Design the bearing frame of a seat for a suited rover driver. The seat pan lies on it, and the backrest is screwed to it.

Datum is the top of the two floor rails, midway between their front threads.

- The rails are 30 mm wide, 140 mm either side of the middle. They have M8 threads at 0 and 300 mm back, which also hold the pan.
- The backrest has M6 screws 140 mm either side, 470 and 510 mm up.
- Keep the frame's rear face at 460 mm; a step in the floor follows behind.
- Upright ribs, 6 mm thick, will be welded under and behind the frame, 112 and 168 mm either side of the middle. They are cut to its shape.

The worst load is 1 kN backward on the backrest, 600 mm up. Four frames a year.

Seat and back can be one strip, bent once, so no joint sits where the bending is greatest. It is 8 mm 5052 sheet, laser cut, 370 mm wide, with a 90 mm outer radius.

Openings in seat and back leave one strip on each side, along its screws and ribs. The back's strips are 100 mm wide and the seat's 88 mm, so each rib has at least 12 mm of sheet beside it for its weld.

At the foot of the back's opening, 1 kN works on a lever of 485 mm. The two strips alone would see 227 MPa, above the sheet's yield of about 195. The ribs turn each strip into a channel and take most of that.

Four 9 mm holes meet the rails. M6 threads in the 8 mm sheet take the backrest, so no nuts are needed behind it.

CAD program (FreeCAD, mm):

```python
"""Seat frame: x runs back and z up, both in the rover's coordinates; y runs across from the seat's middle. The brief's datum is at x = 130, y = 0, z = 875."""

import math
import FreeCAD as App
import Part
from FreeCAD import Vector

CLEAR = {3: 3.4, 4: 4.5, 5: 5.5, 6: 6.6, 8: 9, 10: 11}
DECK_Z = 850
SEAT_RAIL = (400, 30, 25)
SEAT_SCREWS = [(x, y) for x in (130, 430) for y in (-140, 140)]
SEAT_Z = DECK_Z + SEAT_RAIL[2]
SEAT_FRAME_T = 8
SEAT_BACK_X = 590
BACK_SCREWS = [(y, z) for y in (-140, 140) for z in (1345, 1385)]
SEAT_BEND = 90
SEAT_TOP = 1405


def fold(x0, y0, y1):
    """Bent sheet: the section drawn out across the seat, with its thickness inside the bend."""
    t = SEAT_FRAME_T
    cx, cz = SEAT_BACK_X - SEAT_BEND, SEAT_Z + SEAT_BEND
    inner = SEAT_BEND - t

    def point(x, z):
        return Vector(x, y0, z)

    def bend(r):
        d = r * math.sqrt(0.5)
        return Part.Arc(point(cx, cz - r), point(cx + d, cz - d), point(cx + r, cz)).toShape()

    wire = Part.Wire([
        Part.makeLine(point(x0, SEAT_Z), point(cx, SEAT_Z)),
        bend(SEAT_BEND),
        Part.makeLine(point(SEAT_BACK_X, cz), point(SEAT_BACK_X, SEAT_TOP)),
        Part.makeLine(point(SEAT_BACK_X, SEAT_TOP), point(SEAT_BACK_X - t, SEAT_TOP)),
        Part.makeLine(point(SEAT_BACK_X - t, SEAT_TOP), point(SEAT_BACK_X - t, cz)),
        bend(inner),
        Part.makeLine(point(cx, SEAT_Z + t), point(x0, SEAT_Z + t)),
        Part.makeLine(point(x0, SEAT_Z + t), point(x0, SEAT_Z)),
    ])
    return Part.Face(wire).extrude(Vector(0, y1 - y0, 0))


def window(low, high, r, axis):
    """A box between two corners, its edges along the axis rounded."""
    size = high - low
    box = Part.makeBox(size.x, size.y, size.z, low)
    edges = [e for e in box.Edges
             if (e.Vertexes[1].Point - e.Vertexes[0].Point).cross(axis).Length < 1e-6]
    return box.makeFillet(r, edges)


UP = Vector(0, 0, 1)
BACK = Vector(1, 0, 0)

frame = fold(90, -185, 185)

tools = [
    window(Vector(500, -85, 990), Vector(700, 85, 1315), 15, BACK),
    window(Vector(130, -97, SEAT_Z - 5), Vector(470, 97, SEAT_Z + 20), 15, UP),
]
tools += [Part.makeCylinder(CLEAR[8] / 2, 25, Vector(x, y, SEAT_Z - 5), UP) for x, y in SEAT_SCREWS]
tools += [Part.makeCylinder(6 / 2, 200, Vector(500, y, z), BACK) for y, z in BACK_SCREWS]

result = frame.cut(tools).removeSplitter()
Part.show(result)
```
